Design the bracket that holds the skirt at each corner of a mobile robot's base. It hangs under the chassis plate, behind a flat corner skin that stands at 45° to the two walls beside it.

Measure from the plate's underside and the corner skin's inner face. The plate offers two M6 threads, 15 mm either side of the corner's middle and 22 mm inward; their screws go in from below. The corner skin is 1.5 mm steel, 79 mm wide between the wall corners, and stays on the bracket for good. Each neighbouring skirt is also 1.5 mm thick. It arrives with one M6 screw from outside, 18 mm from the corner and 40 mm below the plate, and must come off without access from behind.

Keep within 90 mm below the plate. The bracket carries about 0.9 kg of skirt, plus jolts. Make 80 a year.

One 3 mm DC01 blank does all three jobs with three bends. Its 73 mm web lies flat behind the corner skin, which is spot-welded to it. Two 30 mm wings fold back at 45° and lie behind the neighbouring skirts. The foot folds at 90° against the chassis plate.

Each wing has an Ø8.7 hole for a self-clinching M6 nut, so the skirts unscrew from outside. The foot's two Ø7 holes leave play for setting the corner. At 22 mm inward, a screw head clears the web by about 14 mm, and a driver passes straight up beside it.

The foot is 52 mm wide, narrower than the web, and the wings begin 12 mm from the plate. The 90° bend and the 45° bends therefore never meet, and each can be folded freely. The post is 86 mm high, 4 mm short of the limit, so it stays hidden behind the skirt. Powder coating follows welding.

The part in OpenSCAD (millimetres):

```openscad
// Skirt post, drawn upside down: y runs down from the chassis plate's underside, z inward from the corner skin's inner face.

$fn = 96;
eps = 0.01;

CORNER = 56;
CHASSIS_TOP = 132;
CHASSIS_THICK = 10;
SKIRT_UNDER = 32;
CHASSIS_UNDER = CHASSIS_TOP - CHASSIS_THICK;
SKIN = 1.5;
SKIN_SCREW_EDGE = 18;
SKIRT_SCREWS = [82];
POST = 3;
POST_WING = 30;
POST_FOOT = 52;
POST_SCREWS = 30;
CLINCH_NUT = [11, 4, 8.7, 0.9];  // self-clinching nut M6: its body and its shank
SKIRT_REACH = 22;
CLEARANCE_M6 = 6.6;

CORNER_WIDTH = CORNER * sqrt(2);

// From a bend's outer corner to its start; the inner radius is one thickness.
function setback(angle, thick) = 2 * thick * tan(angle / 2);

POST_INSET = SKIN * tan(22.5) + setback(45, POST);
NUT_HEIGHTS = [for (y = SKIRT_SCREWS) CHASSIS_UNDER - y];

height = CHASSIS_UNDER - SKIRT_UNDER - 4;
reach = SKIRT_REACH;
half = CORNER_WIDTH / 2 - POST_INSET;
start = 4 * POST;

// Cuts down from z = 0, whose z points out of the material.
module drill(d, depth) {
    translate([0, 0, -depth - eps])
        cylinder(d = d, h = depth + 2 * eps);
}

module post_feet(reach) {
    for (side = [-1, 1])
        translate([side * POST_SCREWS / 2, POST, reach])
            rotate([-90, 0, 0])
                children();
}

module bent_up(angle, thick) {
    translate([0, 0, 2 * thick])
        rotate([angle, 0, 0])
            translate([0, 0, -2 * thick])
                children();
}

// A point of the bend's section at radius r, and further along the flange by l.
function bend_point(r, a, thick, l = 0) =
    [r * sin(a) + l * cos(a), 2 * thick - r * cos(a) + l * sin(a)];

// Bends a flange up from an edge (x along it, y off the flat).
module flange(width, length, angle, thick) {
    steps = ceil($fn * angle / 360);
    rotate([90, 0, 90])
        linear_extrude(width, center = true)
            polygon(concat(
                [[-eps, 0]],
                [for (i = [0 : steps]) bend_point(2 * thick, angle * i / steps, thick)],
                [bend_point(2 * thick, angle, thick, length),
                 bend_point(thick, angle, thick, length)],
                [for (i = [steps : -1 : 0]) bend_point(thick, angle * i / steps, thick)],
                [[-eps, thick]]
            ));
}

module wing_edges(y) {
    for (side = [-1, 1])
        translate([side * half, y, 0])
            rotate([0, 0, -90 * side])
                children();
}

module post_nuts() {
    for (y = NUT_HEIGHTS)
        wing_edges(y)
            bent_up(45, POST)
                translate([0, SKIN_SCREW_EDGE - POST_INSET, POST])
                    children();
}

difference() {
    union() {
        linear_extrude(POST) {
            translate([-half, start])
                square([2 * half, height - start]);
            translate([-POST_FOOT / 2, 2 * POST])
                square([POST_FOOT, start]);
        }
        wing_edges((start + height) / 2)
            flange(height - start, POST_WING, 45, POST);
        translate([0, 2 * POST, 0])
            rotate([0, 0, 180])
                flange(POST_FOOT, reach + 4, 90, POST);
    }
    post_nuts()
        drill(CLINCH_NUT[2], POST);
    post_feet(reach)
        drill(CLEARANCE_M6 + 0.4, POST);
}
```
